- At the connection end of a motor tooth, this part supports the coil, holds both wire ends in place and carries a circuit board.
- Datum: x from the motor axis along the tooth, y across it, z = 0 on the steel, positive away from it.
- Steel: tooth 5.5 mm wide, yoke from x = 43.3, 1.2 mm holes at x = 36.7 and 42.
- Liners on both flanks stand up to 1.0 mm proud.
- Wire: 1.06 mm over enamel, wound at 45 N. Six first-layer turns lie from x = 36.8 to 43.1. One second-layer turn is centred on x = 36.8, 0.92 mm higher than they are.
- Wire ends: start at (35.7, 3.95), finish at (43.4, -5.57), both within 0.2 mm, running straight along z into the board.
- Board: underside at z = 4.4; the coil reaches 4.14.
- A cable sleeve crosses outside the coil, over y > -0.5, from z = 2.35 up.
- 120 °C in service. Yearly need: 54,000.

Two wire ends must meet a board within a few tenths, so they are held by the moulding itself, in PPS-GF40. Each stands in a groove 1.1 mm wide, inside a post that rises to 4.4 mm with the flanges. The start's groove opens towards the coil, whose turns then shut it in. The finish's groove has a ramp, so that the wire can be laid up it and tucked in.

The saddle is 1.3 mm high with R1.2 shoulders, between flanges 9 mm wide. No first-layer turn lies in the innermost lane here, so the second layer's last turn would have nothing under one side. A rounded step, 0.92 mm above the saddle, carries it and braces the inner flange.

Over y > -1.2, the outer flange is only 2.3 mm high. That still backs the first layer, and the sleeve passes over it. The feet stay flush with the tooth for 1.0 mm, clear of the liners. Two six-sided pegs crush into the steel's holes.

The model, in CadQuery:

```python
"""Lower insulator."""

from math import copysign
import cadquery as cq

SHEET = 0.5
STACK_UNDER = 0.2
TOOTH_W = 5.5
YOKE_X = 43.3  # flat back of the slot, for a yoke of 3 at the joints
PEG_HOLE_D = 1.2
PEGS = [(36.7, 0), (42, 0)]
WIRE_D, WIRE_PITCH = 1.0, 1.06  # bare copper; over its grade 1 enamel of class 180
LANES, LAYERS = 7, 3  # 7 + 6 + 5 = 18 turns, each layer in the grooves of the one below
NEST = 0.92  # from layer to layer
LINER_T = 0.18
LINER_LAP = 0.8  # past the steel at both ends, along the insulators' feet
LINED_W, SADDLE_H, SADDLE_R = 5.9, 1.3, 1.2  # what the wire is wound over; it presses the liners' ends in over the shoulders
OUTER_LANE_X = 42.6
INNER_LANE_X = OUTER_LANE_X - (LANES - 1) * WIRE_PITCH
WINDOW_PLAY = 0.04  # at each flange
WINDOW = (INNER_LANE_X - WIRE_PITCH / 2 - WINDOW_PLAY, OUTER_LANE_X + WIRE_PITCH / 2 + WINDOW_PLAY)
CROSS_BUILD = WIRE_D + (LAYERS - 1) * WIRE_PITCH  # on the side where the turns change lanes
START = (35.7, -3.95)  # both wire ends stand in grooves of the lower insulator, and go straight on through the board
FINISH = (43.4, LINED_W / 2 + CROSS_BUILD - WIRE_D / 2)
TUCK_TO = 2.8
FLANGE_W, FLANGE_R = 9, 0.3  # the lower flanges' width, and the fillet at every root
FLANGE_BACKS = (35.35, 44)  # of the lower inner and outer flange
LOWER_FLANGE_H = 4.4
FOOT_H = LINER_LAP + STACK_UNDER  # the flanges' ledges clear the liners' ends, on a short stack too
LEAD_STEP_Y, LEAD_STEP_H = 1.2, 2.3  # part of the lower outer flange is only as high as the first layer needs: the sleeve passes over it
GROOVE_W, GROOVE_CHEEK, GROOVE_BACK, POST_R = 1.1, 0.85, 0.5, 0.95
PEG_SHEETS, PEG_PRESS, PEG_LEAD = 3, 0.1, 0.2  # six-sided pegs, whose corners crush in the round holes; then the coil holds the insulator
PEG_L = PEG_SHEETS * SHEET
MOULD_DRAFT = 0.5
FILM = 0.02


def saddle(bed_from):
    """The first layer's bed. Its shoulders run out into the tooth's flanks under the liners, and the flanges' root fillets follow them round."""
    start, length = bed_from - FLANGE_R, WINDOW[1] - bed_from + 2 * FLANGE_R
    bed = (
        cq.Workplane("YZ", origin=(start, 0, 0))
        .rect(LINED_W - 2 * LINER_T, 2 * SADDLE_H)
        .extrude(length)
        .edges("|X")
        .fillet(SADDLE_R)
    )
    for x in (start, WINDOW[1] + FILM):  # the flanges' roots
        bed = bed.union(
            cq.Workplane("YZ", origin=(x, 0, 0))
            .rect(LINED_W + 2 * FLANGE_R, 2 * (SADDLE_H + 2 * FLANGE_R))
            .extrude(FLANGE_R - FILM)
        )
    roots = [edge for face in bed.faces().vals() for wire in face.innerWires() for edge in wire.Edges()]
    bed = bed.newObject(roots).fillet(FLANGE_R)
    return bed.intersect(
        cq.Workplane(origin=(start, 0, 0)).box(length, TOOTH_W, 2 * SADDLE_H, centered=(False, True, False))
    )


def coil_former(height, inner_face, bed_from, backs, width):
    """Saddle, both flanges on their feet, and two pegs of an insulator, which stands on the stack's end face at z = 0.
    The feet are flush with tooth and yoke, so that the liners lap them; the flanges stand out over the liners' ends."""
    left = (False, True, False)
    former = (
        cq.Workplane(origin=(backs[0], 0, 0))
        .box(bed_from - backs[0], TOOTH_W, FOOT_H, centered=left)
        .union(cq.Workplane(origin=(WINDOW[1], 0, 0)).box(YOKE_X - WINDOW[1], TOOTH_W, FOOT_H, centered=left))
        .union(cq.Workplane(origin=(YOKE_X, 0, 0)).box(backs[1] - YOKE_X, width, FOOT_H, centered=left))
        .union(saddle(bed_from))
    )
    for back, face in zip(backs, (inner_face, WINDOW[1])):
        former = former.union(
            cq.Workplane(origin=((back + face) / 2, 0, FOOT_H))
            .rect(abs(back - face), width)
            .extrude(height - FOOT_H, taper=MOULD_DRAFT)
        )
    pegs = (
        cq.Workplane()
        .pushPoints(PEGS)
        .polygon(6, PEG_HOLE_D + PEG_PRESS)
        .extrude(-PEG_L)
        .edges("<Z")
        .chamfer(PEG_LEAD)
    )
    return former.union(pegs)


LOWER_INNER_FACE = WINDOW[0] + WIRE_PITCH / 2  # no turn passes the lead end in the innermost lane
LANE_STEP_FACE = WINDOW[0] + WIRE_PITCH
POST_BACK = GROOVE_W / 2 + GROOVE_BACK


def post_sketch(tail, face, inboard):
    """The post round one wire end's groove, from the flange's face backward, with its wall on the flange's side. The lower insulator is fitted upside down."""
    back, side = tail[0] + copysign(POST_BACK, tail[0] - face), copysign(1, -tail[1])
    return (
        cq.Sketch()
        .push([((face + back) / 2, -tail[1] + side * (GROOVE_CHEEK - inboard) / 2)])
        .rect(abs(back - face), inboard + GROOVE_W + GROOVE_CHEEK)
        .reset()
        .vertices(">X" if back > face else "<X")
        .fillet(POST_R)
        .reset()
    )


def post(plan):
    """A post, from the foot's top to the board."""
    return (
        cq.Workplane(origin=(0, 0, FOOT_H))
        .placeSketch(plan)
        .extrude(LOWER_FLANGE_H - FOOT_H, taper=MOULD_DRAFT)
    )


def make_lower_insulator():
    """The lead end's insulator. The turns shut the start into a groove of its inner flange, and the finish is tucked into one of the outer."""
    former = coil_former(LOWER_FLANGE_H, LOWER_INNER_FACE, LANE_STEP_FACE, FLANGE_BACKS, FLANGE_W)
    foot, floor = post_sketch(FINISH, YOKE_X, GROOVE_CHEEK), FINISH[0] + GROOVE_W / 2
    lead_step = cq.Workplane(origin=(WINDOW[1], -LEAD_STEP_Y, LEAD_STEP_H)).box(
        FLANGE_W, FLANGE_W, LOWER_FLANGE_H, centered=False
    )
    # a step fills the empty lane: it carries the second layer's last turn round both shoulders, and braces the flange
    lane_step = (
        cq.Workplane("YZ", origin=(WINDOW[0], 0, 0))
        .rect(LINED_W + 2 * NEST, 2 * (SADDLE_H + NEST))
        .extrude(LANE_STEP_FACE - WINDOW[0])
        .edges("|X")
        .fillet(SADDLE_R + NEST)
        .intersect(
            cq.Workplane(origin=(WINDOW[0], 0, FOOT_H)).box(
                FLANGE_W, FLANGE_W, LOWER_FLANGE_H, centered=(False, True, False)
            )
        )
    )
    start_groove = (
        cq.Workplane()
        .center(START[0] + GROOVE_W / 2, -START[1])
        .slot2D(2 * GROOVE_W, GROOVE_W)
        .extrude(LOWER_FLANGE_H)
    )
    finish_groove = (
        cq.Workplane("XZ", origin=(0, -FINISH[1], 0))
        .polyline([
            (OUTER_LANE_X, FOOT_H),
            (YOKE_X, FOOT_H),
            (floor, TUCK_TO - GROOVE_W / 2),
            (floor, LOWER_FLANGE_H),
            (OUTER_LANE_X, LOWER_FLANGE_H),
        ])
        .close()
        .extrude(GROOVE_W / 2, both=True)
    )
    return (
        former.cut(lead_step)
        .union(lane_step)
        .union(cq.Workplane().placeSketch(foot).extrude(FOOT_H))
        .union(post(post_sketch(START, LOWER_INNER_FACE, GROOVE_BACK)))
        .union(post(post_sketch(FINISH, WINDOW[1], GROOVE_CHEEK)))
        .cut(start_groove)
        .cut(finish_groove)
    )


result = make_lower_insulator()
```
